- Two of these stand on a carriage, facing each other, and each carries a vertical rail for a lifting arm. Two a year.
- Datum: foot, middle of the rail's seat.
- Rail: 23 mm wide, 240 long, M6 screws at 60, 120 and 180 mm up. Its foot covers the seat's middle strip completely.
- Base: plate 48 mm wide, M5 screws at ±9 mm and 5 mm dowels at ±19 mm, 5 mm behind the seat. The dowels stand 8 mm proud.
- Brace: stands 10 mm behind the seat and is 108 mm high, with M5 threads at 25 and 85 mm.
- Plastic collar near the top: M4 screws at ±18 mm, 221 mm up.
- Loads: 18.5 N m in the plane of the rail's seat, and 310 N square to it at 163 mm when the carriage hits its stop.

A plate of 240 x 48 x 10 mm gives the rail its full length and stands across the whole base. It is milled from 6061-T6, with seat and outline in one clamping, so that the rail's face and edges agree.

In its own plane it is strong: 18.5 N m on 10 x 48² / 6 = 3,840 mm³ is 5 MPa. Square to it, the brace matters. In the upright that is pressed onto its brace, 310 N x 55 mm acts on 800 mm³ at the brace's top, which is 21 MPa. The other upright is pulled off its brace and held by the upper screw, 85 mm up, where the counterbored hole leaves about 650 mm³: 310 N x 78 mm makes 37 MPa there, far below the 240 MPa that 6061-T6 bears before it yields. Without the brace it would be 63 MPa at the foot.

The brace's screws enter from the rail's side, and their heads must lie under the rail, so they are counterbored. The foot has two M5 threads and two blind dowel holes, reamed to 5.05 mm to slip over the pins.

The model, in CadQuery:

```python
"""Upright. The rail's seat is x = 0."""

import cadquery as cq

BOTH = (-1, 1)
G_EIGHTH = 9.73  # the G1/8 port of ISO 228
PITCH = {3: 0.5, 4: 0.7, 5: 0.8, 6: 1.0, 8: 1.25, G_EIGHTH: 0.907, 10: 1.0, 22: 1.5}
TAP_DRILL = {3: 2.5, 4: 3.3, 5: 4.2, 6: 5.0, 8: 6.8}
CLEARANCE = {3: 3.4, 4: 4.5, 5: 5.5, 6: 6.6, 8: 9.0}
COUNTERBORE = {4: 8, 5: 10, 6: 11}
SUNK = {4: 4.5, 5: 5.5, 6: 6.5}
THREAD_DEPTH = {4: 9, 5: 13, 6: 14, 8: 18}  # blind threads
DOWEL_L = 16
DOWEL_SLIP = 5.05
LEAD_IN = 0.5
REAM_STOCK = 0.2
PLATE_T = 10
RAIL_PITCH = 60
Z_RAIL_HOLES = 3  # and each end is cut through the next hole
BLOCK_W = 48
UPRIGHT_H = 240
FOOT_SCREW_Y, FOOT_DOWEL_Y = 9, 19
BRACE_SCREW_ZS = (25, 85)
CAP_RISE, CAP_H = 210, 22
CAP_SCREW_Y = 18
Z_RAIL_ZS = [(k + 1) * RAIL_PITCH for k in range(Z_RAIL_HOLES)]


def tapped(body, points, size):
    """Blind threads, drilled three pitches deeper."""
    depth = THREAD_DEPTH[size]
    return (
        body.pushPoints(points).hole(size, depth)
        .pushPoints(points).hole(TAP_DRILL[size], depth + 3 * PITCH[size])
    )


def seats(body, points, d, depth):
    """H7 holes with a lead-in; blind ones are drilled a little deeper than they are reamed."""
    return (
        body.pushPoints(points).hole(d - REAM_STOCK, depth + 1)
        .pushPoints(points).cskHole(d, d + 2 * LEAD_IN, 90, depth)
    )


upright = (
    cq.Workplane("XY")
    .box(PLATE_T, BLOCK_W, UPRIGHT_H, centered=(False, True, False))
    .translate((-PLATE_T, 0, 0))
)

upright = (
    upright.copyWorkplane(cq.Workplane("YZ"))
    .pushPoints([(0, z) for z in Z_RAIL_ZS])
    .hole(6)
    .pushPoints([(s * CAP_SCREW_Y, CAP_RISE + CAP_H / 2) for s in BOTH])
    .hole(4)
    .pushPoints([(0, z) for z in BRACE_SCREW_ZS])
    .cboreHole(CLEARANCE[5], COUNTERBORE[5], SUNK[5])
)

foot = cq.Plane(origin=(-PLATE_T / 2, 0, 0), xDir=(1, 0, 0), normal=(0, 0, -1))
upright = upright.copyWorkplane(cq.Workplane(foot))
upright = tapped(upright, [(0, s * FOOT_SCREW_Y) for s in BOTH], 5)
upright = seats(upright, [(0, s * FOOT_DOWEL_Y) for s in BOTH], DOWEL_SLIP, DOWEL_L / 2 + 1)

result = upright
```
